- Fixed core of a drone's outrunner motor: holds the stator and the rotor's two bearings on a 2.5 mm mounting plate.
- Datum: mounting face, z = 0, on the motor's axis.
- Plate: four M4 screws from below on a 38 mm circle.
- Bearings 24 mm outside and 6 mm wide, lower faces at z = 2 and 15. Their inner rings are clamped against a 7 mm spacer.
- Stator: 30 mm bore, resting at z = 9, 10 mm high. A 3 mm pin at radius 20.5 on -x stops it turning. Coils begin at radius 28.7, from z = 7 up.
- Phase leads rise on +x, from radius 30 outward.
- The rotor's web turns above z = 22.5.
- Loads: 2.85 N m of torque, 65 N of thrust either way.
- Outdoor use; 160 a year.

The stator and both bearings must share one axis, so their seats are turned in one chucking from 6061-T6 bar. The flange is faced afterwards, then milled, tapped and reamed.

The shoulder between the bearings is 6.9 mm long against the 7 mm spacer. The lower outer ring thus stays 0.1 mm clear, and clamping the inner rings does not load the balls. The bearing seats are 24.02 mm, for bonding.

The hub is 29.95 mm, also for bonding. Only 3 mm of wall lies between stator and bearing, and a pressed stator would squeeze the bearing.

The flange is 48 mm across and 6 mm thick. It is cut back to 17.5 mm from the axis on three sides, between the screws, and left whole on -x. There the pin's hole takes 2.85 N m / 0.0205 m = 139 N.

CAD program (OpenSCAD, mm):

```openscad
// Motor base.

$fn = 96;

LEAD_IN = 0.5;
MOTOR_PCD = 38;
BEARING_W = 6;
BEARING_Z = [2, 15];
BEARING_SEAT = 24.02;
BEARING_FLOAT = 0.1;  // the lower outer ring stays clear of its shoulder, and is bonded where a 20 N preload puts it
BASE_D = 48;
BASE_FLANGE = 6;
BASE_H = 21;
BASE_BORE = 21.5;
BASE_SHOULDER = 32.5;
BASE_FLAT = 17.5;  // the flange is cut back on three sides, between its screws
STATOR_Z = 9;
STATOR_SEAT = 29.95;
DOWEL_R = 20.5;
DOWEL_D = 3;

eps = 0.01;

seat = BEARING_SEAT / 2;
bore = BASE_BORE / 2;
hub = STATOR_SEAT / 2;
low = BEARING_Z[0] + BEARING_W + BEARING_FLOAT;
high = BEARING_Z[1];
c = LEAD_IN;

// Half section (radius, height) of the turned piece.
module section() {
    polygon([
        [seat + c, 0],
        [BASE_D / 2, 0],
        [BASE_D / 2, BASE_FLANGE],
        [BASE_SHOULDER / 2, BASE_FLANGE],
        [BASE_SHOULDER / 2, STATOR_Z],
        [hub, STATOR_Z],
        [hub, BASE_H - c],
        [hub - c, BASE_H],
        [seat + c, BASE_H],
        [seat, BASE_H - c],
        [seat, high],
        [bore, high],
        [bore, low],
        [seat, low],
        [seat, c]
    ]);
}

module flange_hole(d) {
    translate([0, 0, -eps])
        cylinder(d = d, h = BASE_FLANGE + 2 * eps);
}

difference() {
    rotate_extrude() section();

    for (angle = [-90, 0, 90])
        rotate([0, 0, angle])
            translate([BASE_FLAT, -BASE_D / 2, -eps])
                cube([BASE_D, BASE_D, BASE_FLANGE + 2 * eps]);

    for (k = [0 : 3])
        rotate([0, 0, 45 + 90 * k])
            translate([MOTOR_PCD / 2, 0, 0])
                flange_hole(4);

    translate([-DOWEL_R, 0, 0])
        flange_hole(DOWEL_D);
}
```
